At each lower corner of a backpack, something must join the waist belt's adjuster to the pack's lining. The adjuster's bar is 4 mm thick, and its opening is 72 mm long. The bar lies at the lining's edge, 116 mm from the pack's centre line and 66 mm above its bottom edge, leaning 13 degrees. The adjuster must swing freely as the belt wraps round the wearer. Expect about 50 N when somebody tightens the belt by hand. It gets washed with the garment, and lies close to the hip. With two in each pack, we need 40 a year.

A loop of webbing is a hinge and an anchor in one, and it washes with the lining. I make it 68 mm wide, which leaves 2 mm at each end of the adjuster's opening. The pull is then spread thinly: 50 N / 68 mm = 0.7 N per mm of width.

The piece is cut hot, so its edges seal and don't fray, from 1 mm webbing about 48 mm long. It is folded loosely round the 4 mm bar, so the adjuster can turn. Behind the bar the two layers come together and lie flat on each other for the last 8 mm. One seam there closes the loop and also fixes it to the lining.

From bar to end it is 19 mm long. It has no hard parts of its own, and nothing in it needs setting.

CAD program (OpenSCAD, mm):

```openscad
// Belt tab.

$fn = 96;

CLOTH = 1;
BELT_W = 68;
ADJUSTER = [22, 80, 4];

function unit(v) = v / norm(v);
function left(v) = [-v[1], v[0]];
function xz(p) = [p[0], p[1]];

// One rounded fold at b, between a and c, as pairs of (point, normal).
function bend(a, b, c, radius) =
    let (
        into = unit(b - a),
        out = unit(c - b),
        turn = atan2(cross(into, out), into * out),
        side = sign(turn),
        centre = b - into * radius * tan(abs(turn) / 2) + left(into) * radius * side,
        steps = ceil($fn * abs(turn) / 360),
        start = atan2(into[1], into[0]) + 90
    )
    [for (i = [0 : steps])
        let (angle = start + turn * i / steps, normal = [cos(angle), sin(angle)])
        [centre - normal * radius * side, normal]];

// Webbing of one width, folded through a section of (x, z, radius) that lies in the middle of its thickness.
module strip(section, width, thick) {
    last = len(section) - 1;
    line = concat(
        [[xz(section[0]), left(unit(xz(section[1]) - xz(section[0])))]],
        [for (k = [1 : last - 1])
            each bend(xz(section[k - 1]), xz(section[k]), xz(section[k + 1]), section[k][2])],
        [[xz(section[last]), left(unit(xz(section[last]) - xz(section[last - 1])))]]
    );
    rotate([90, 0, 0])
        linear_extrude(width, center = true)
            polygon(concat(
                [for (p = line) p[0] + p[1] * thick / 2],
                [for (i = [len(line) - 1 : -1 : 0]) line[i][0] - line[i][1] * thick / 2]
            ));
}

// Section of an end that turns round a bar at the origin and is sewn back on itself.
function doubled(bar, gap, tail) =
    let (z = (gap + CLOTH) / 2, x = (bar + CLOTH) / 2 + 0.1, radius = max(1.5, bar / 2 - 0.5))
    [
        [x, z, radius],
        [x, -z, radius],
        [-4, -z, 2],
        [-x - 8, z - CLOTH - 0.05, 2],
        [-tail, z - CLOTH - 0.05, 0]
    ];

fold = doubled(ADJUSTER[2], ADJUSTER[2], 19);

strip(concat([[-19, fold[0][1], 0]], fold), BELT_W, CLOTH);
```
